- Job: carry one track roller beside the frame of a 34 kg outdoor robot. The axle stands still and the roller turns.
- Datum: the frame's outer face, measured outward.
- Frame: an 8 mm locating bore, with four M3 threads around it at ±9.5 by ±5.5 mm. The plate is 6 mm thick.
- Bearings: two, 10 x 22 x 6, at 30 to 36 and 59 to 65 mm, with a loose spacer between their inner rings. The inner rings are 13.8 mm outside. A washer and an M6 screw clamp the stack from the outer end, and the bearings must slide on by hand.
- Load: the whole weight, 334 N, on one roller, acting 61 mm from the frame.
- Room: a rail ends 16.5 mm from the axis, close to the frame.
- Wet grit; 40 a year.

The axle is a cantilever in wet grit, so I turn it in one piece from 420 stainless, drill the flange and passivate it.

A 30 mm flange, 4 mm thick, spreads the load on the frame and stays 1.5 mm clear of the rail. A 4 mm long pilot centres it, and four M3 screws hold it.

The shank is 14 mm as far as the shoulder at 30 mm. A chamfer brings the shoulder's face down to 13 mm, so it bears on the inner ring only. Beyond it the journal is 9.98 mm, an easy slide for bearings whose inner rings stand still.

Bending stress is highest at that shoulder: 334 N × 31 mm / 98 mm³ = 106 MPa, which is modest for this steel without hardening.

The axle ends at 64.7 mm, 0.3 mm short of the bearing stack, so the washer clamps the rings and not the axle. The M6 thread is 12 mm deep.

The model, in FreeCAD:

```python
"""Roller axle."""

import FreeCAD as App
import Part
from FreeCAD import Vector

PITCH = {3: 0.5, 4: 0.7, 5: 0.8, 6: 1, 12: 1.75}
CORE = {3: 2.5, 4: 3.3, 5: 4.2, 6: 5, 12: 10.2}
CLEAR = {3: 3.4, 4: 4.5, 5: 5.5, 6: 6.6}
LEAD_IN = 0.5
SLIP = 0.04
JOURNAL_EASY = 0.02
FRAME_W = 155
FRAME_T = 6
ROLLER_L = 39
ROLLER_W = 190
ROLLER_SEATS = (7, 9)
AXLE_FLANGE_D, AXLE_FLANGE_T, AXLE_D, AXLE_PILOT_D, AXLE_PILOT_L = 30, 4, 14, 8, 4
AXLE_HOLES = (19, 11)
BEARING_ROLLER = (10, 22, 6, 13.8)
FRAME_OUT_W = FRAME_W + FRAME_T
AXLE_SHOULDER = ROLLER_W + ROLLER_SEATS[0] - BEARING_ROLLER[2] - FRAME_OUT_W
SPACER_L = ROLLER_L - sum(ROLLER_SEATS)
AXLE_L = AXLE_SHOULDER + SPACER_L + 2 * BEARING_ROLLER[2] - 0.3


def four(x, y, at=(0, 0)):
    return [(at[0] + i * x, at[1] + j * y) for i, j in ((-1, -1), (1, -1), (1, 1), (-1, 1))]


AXLE_SCREWS = four(AXLE_HOLES[0] / 2, AXLE_HOLES[1] / 2)


def bore(d, depth, at):
    return Part.makeCylinder(d / 2, depth, at, Vector(0, 0, -1))


def tapped(m, depth, at):
    """A blind thread; the core hole goes three pitches deeper."""
    return [bore(m, depth, at), bore(CORE[m], depth + 3 * PITCH[m], at)]


def stepped(*steps):
    """The half section of a shaft from (diameter, start, end, chamfer at the start, chamfer at the end)."""
    points = [(0, steps[0][1])]
    for d, start, end, first, last in steps:
        points += [(d / 2 - first, start)] * bool(first) + [(d / 2, start + first), (d / 2, end - last)] + [(d / 2 - last, end)] * bool(last)
    points += [(0, steps[-1][2]), points[0]]
    return Part.Face(Part.makePolygon([Vector(x, 0, z) for x, z in points]))


half = stepped((AXLE_PILOT_D - SLIP, -AXLE_PILOT_L, 0, LEAD_IN, 0), (AXLE_FLANGE_D, 0, AXLE_FLANGE_T, LEAD_IN, LEAD_IN),
               (AXLE_D, AXLE_FLANGE_T, AXLE_SHOULDER, 0, LEAD_IN), (BEARING_ROLLER[0] - JOURNAL_EASY, AXLE_SHOULDER, AXLE_L, 0, LEAD_IN))
axle = half.revolve(Vector(0, 0, 0), Vector(0, 0, 1), 360)
for x, y in AXLE_SCREWS:
    axle = axle.cut(bore(CLEAR[3], AXLE_FLANGE_T + 2, Vector(x, y, AXLE_FLANGE_T + 1)))
for hole in tapped(6, 12, Vector(0, 0, AXLE_L)):
    axle = axle.cut(hole)

result = axle
Part.show(result)
```
